Task: the pressure tube for an underwater vehicle's control electronics, at up to 600 m (6.0 MPa outside, air inside).

Datum is the front cap's inner face; the rear cap's lies at 130 mm, and a 122 mm tray of electronics, 62 mm wide, fits between them. Clamps bored 90.1 mm and 20 mm wide grip the tube at 44 and 116 mm.

Each cap has a shoulder 12 mm outside its inner face, then a pilot of 80.88 mm diameter, and from 9.5 mm inward a spigot for an 80 mm seal bore, ending at 19 mm. Its O-ring, 14.5 mm in, is 80.7 mm across before it is squeezed. Five M4 threads evenly spaced round the pilot, 6 mm inside the shoulder, secure the cap; at both ends one of them lies at the very bottom. Caps are pushed in without turning, since their leads are already joined. 12 a year, in sea water.

A cap that slides straight in drags its O-ring past the screw holes, whose edges could cut it. So the tube's mouth is bored 81 mm, just clear of the 80.7 mm ring, and narrows to the 80 mm seal bore only beyond the holes.

The tube runs out to the caps' shoulders, 154 mm in all. Five countersunk M4 holes at each end hold the caps, with the heads just under the surface.

I turn it from 6061-T6, 90 mm outside, bored from both ends and hard-anodised. The middle is 78 mm inside. Behind the seals it opens into two bays of 82 mm, with a wall of 4 mm, and an 8 mm wide ring of 6 mm wall stays between them as a stiffener. At 600 m a bay's bore sees 2 x 6.0 x 45²/(45² - 41²) = 71 MPa against a yield of 240. An endless tube of that wall would buckle at about 15 MPa, so it is safe there too.

The model, in build123d:

```python
"""Control pod tube."""

from build123d import *

SPIGOT_L = 19
PILOT_STEP = 1
PILOT_END = 10
SUNK = 0.2
POD_CLAMP = (90, 20, 54, 50, 36, 6)
POD_D = POD_CLAMP[0]
POD_BORE = 78
POD_SEAL_D = 80
POD_SKIRT = 12
POD_BAY = (82, 8)
BAY_START = 28
CONTROL_POD = (856, 130, (900, 972))
CLEAR = {3: 3.4, 4: 4.5, 5: 5.5, 6: 6.6, 8: 9}
SUNK_HEADS = {3: (6.72, 2), 4: (8.96, 2.5)}  # ISO 10642: head, key
X = Vector(1, 0, 0)
Z = Vector(0, 0, 1)


def spot(x, y, z, way=Z, x_dir=None):
    """A place whose z looks along way."""
    return Location(Plane((x, y, z), x_dir=x_dir, z_dir=way))


def round_the(d, count, z, first=0):
    """Places evenly spaced round a cylinder, looking outward."""
    return [Rot(0, 0, first + 360 * k / count) * spot(d / 2, 0, z, X) for k in range(count)]


def outline(points, radius=0):
    """A flat polygon with rounded corners."""
    with BuildSketch() as sketch:
        Polygon(*points, align=None)
        if radius:
            fillet(sketch.vertices(), radius)
    face = sketch.face()
    return face if face.normal_at().Z > 0 else -face


def corners(profile):
    """The corners (diameter, z) of a turned profile; a third figure is that corner's chamfer."""
    points = []
    for before, (d, z, *edge), after in zip(profile[-1:] + profile, profile, profile[1:] + profile[:1]):
        for other in (before, after) if edge else (None,):
            step = Vector((other[0] - d) / 2, other[1] - z).normalized() * edge[0] if edge else Vector()
            points.append((d + 2 * step.X, z + step.Y))
    return points


def half_section(profile):
    """The face that is revolved about z."""
    return Plane.XZ * outline([(d / 2, z) for d, z in corners(profile)])


def countersunk(places, d, depth):
    """Clearance holes in which the heads lie just under a round face."""
    mouth = SUNK_HEADS[d][0] + 2 * SUNK
    cutter = Solid.revolve(half_section([(0, 1), (mouth + 2, 1), (CLEAR[d], (CLEAR[d] - mouth) / 2), (CLEAR[d], -depth), (0, -depth)]), 360, Axis.Z)
    add([place * cutter for place in places], mode=Mode.SUBTRACT)


def cap_mouth(seal_d, mouth=0):
    """The inside of a tube's end, from the seal bore outward. The pilot is wider, so that the O-ring passes the screw holes uncut."""
    return [(seal_d, PILOT_END + 1.5), (seal_d + PILOT_STEP, PILOT_END), (seal_d + PILOT_STEP, mouth, 0.4)]


def bays(bore, length, wide, ring):
    """The corners of a tube's two bays. The ring of full wall between them stiffens it against buckling."""
    end = (length - ring) / 2
    near = [(bore, BAY_START), (wide, BAY_START), (wide, end), (bore, end)]
    return near, [(d, length - z) for d, z in near[::-1]]


def both_ends(mouth, d, bore, length, bay):
    """The profile of a tube with that mouth and that bay at each end."""
    far = [(c[0], length - c[1], *c[2:]) for c in mouth]
    return [(d, mouth[-1][1], 0.5), (d, far[-1][1], 0.5), *far[::-1], (mouth[0][0], length - SPIGOT_L - 2), (bore, length - SPIGOT_L - 4),
            *sum(bays(bore, length, *bay), [])[::-1], (bore, SPIGOT_L + 4), (mouth[0][0], SPIGOT_L + 2), *mouth]


def pod_tube_profile(length):
    return both_ends(cap_mouth(POD_SEAL_D, -POD_SKIRT), POD_D, POD_BORE, length, POD_BAY)


def far_end(at, length):
    return at * Pos(0, 0, length) * Rot(0, 180, 0)


def pod_screws(d):
    """The five screws of one end, evenly spaced, the first at the bottom (-Y)."""
    return round_the(d, 5, -POD_SKIRT / 2, 270)


length = CONTROL_POD[1]

with BuildPart() as shell:
    revolve(half_section(pod_tube_profile(length)), Axis.Z)
    countersunk([end * screw for end in (Location(), far_end(Location(), length)) for screw in pod_screws(POD_D)], 4, 6)

result = shell.part
```
